- Two cables, 2 and 4 mm thick, leave a motor's cover and need an anchor there, so that shaking doesn't reach their plugs.
- Datum: the M3 screw that closes a clamp band round the motor. The band's ear is flat and 6 mm high, and the screw's nut can bear on this part.
- The cables cross 15.5 and 13 mm above the screw, running away from the motor. A 2.5 mm wide cable tie holds them.
- The motor's wall is 7 mm from the screw, on the inner side.
- The whole assembly is accelerated at up to 20 m/s².
- Quantity: 1,200 a year.

A flat strip is enough, since the band's ear already faces the right way. It is laser cut from 1 mm spring steel, which can flex under a tug and return. At 1,200 a year a stamping tool isn't needed.

A 3.4 mm hole puts the strip under the existing nut, so it needs no screw of its own. Two slots, 4 mm wide, take the tie. They lie from 6 to 10.7 mm and from 16.3 to 24.5 mm above the screw, and the 5.6 mm bridge between them backs the cables.

The inner edge stays 4 mm from the screw's centre, 3 mm clear of the motor. The strip runs on to 52.5 mm above the screw and tapers to 7 mm. Its corners are rounded.

The part in OpenSCAD (millimetres):

```openscad
// Cable tab, drawn about the motor's axis (z); the clamp band's screw runs along y at x = 37.5, z = 161.5.

$fn = 96;

MOTOR_R = 30.5;
CLAMP_H = 161.5;
CLAMP_SCREW_U = 37.5;
CLEAR_3 = 3.4;
THICKNESS = 1;

// Half of the band round the motor: an ear, a rolled arc, an ear.
SWEEP = 83;
GAP = (MOTOR_R + 2) * cos(SWEEP) - sin(SWEEP) - 2;
EAR_FACE = GAP + 1;  // the outer face of an ear
TAB_TIE_U = 38.5;

function unit(v) = v / norm(v);
function xy(c) = [c[0], c[1]];

// The arc that rounds a corner, between the corners before and after it.
function arc(before, here, after, r) =
    let (back = unit(before - here),
         on = unit(after - here),
         half = acos(back * on) / 2,
         centre = here + unit(back + on) * r / sin(half),
         start = atan2(back[0], -back[1]),
         sweep = 180 - 2 * half,
         steps = ceil($fn * sweep / 360))
    [for (i = [0 : steps]) centre + r * [cos(start + sweep * i / steps), sin(start + sweep * i / steps)]];

// A face through corners [x, y, radius], counterclockwise.
module outline(corners) {
    n = len(corners);
    polygon([for (k = [0 : n - 1])
        each arc(xy(corners[(k + n - 1) % n]), xy(corners[k]), xy(corners[(k + 1) % n]), corners[k][2])]);
}

module panel(x0, x1, y0, y1, radius) {
    outline([[x0, y0, radius], [x1, y0, radius], [x1, y1, radius], [x0, y1, radius]]);
}

module disc(x, y, d) {
    translate([x, y]) circle(d = d);
}

// A plane that faces the front, drawn in x and z.
module front(y) {
    translate([0, y, 0]) rotate([90, 0, 0]) children();
}

module cable_tab() {
    front(EAR_FACE + THICKNESS)
        linear_extrude(THICKNESS)
            difference() {
                outline([[33.5, 157, 2], [45, 157, 3], [45, 172, 5], [41, 214, 2], [34, 214, 2]]);
                disc(CLAMP_SCREW_U, CLAMP_H, CLEAR_3);
                for (slot = [[167.5, 172.2], [177.8, 186]])
                    panel(TAB_TIE_U - 2, TAB_TIE_U + 2, slot[0], slot[1], 1.9);
            }
}

cable_tab();
```
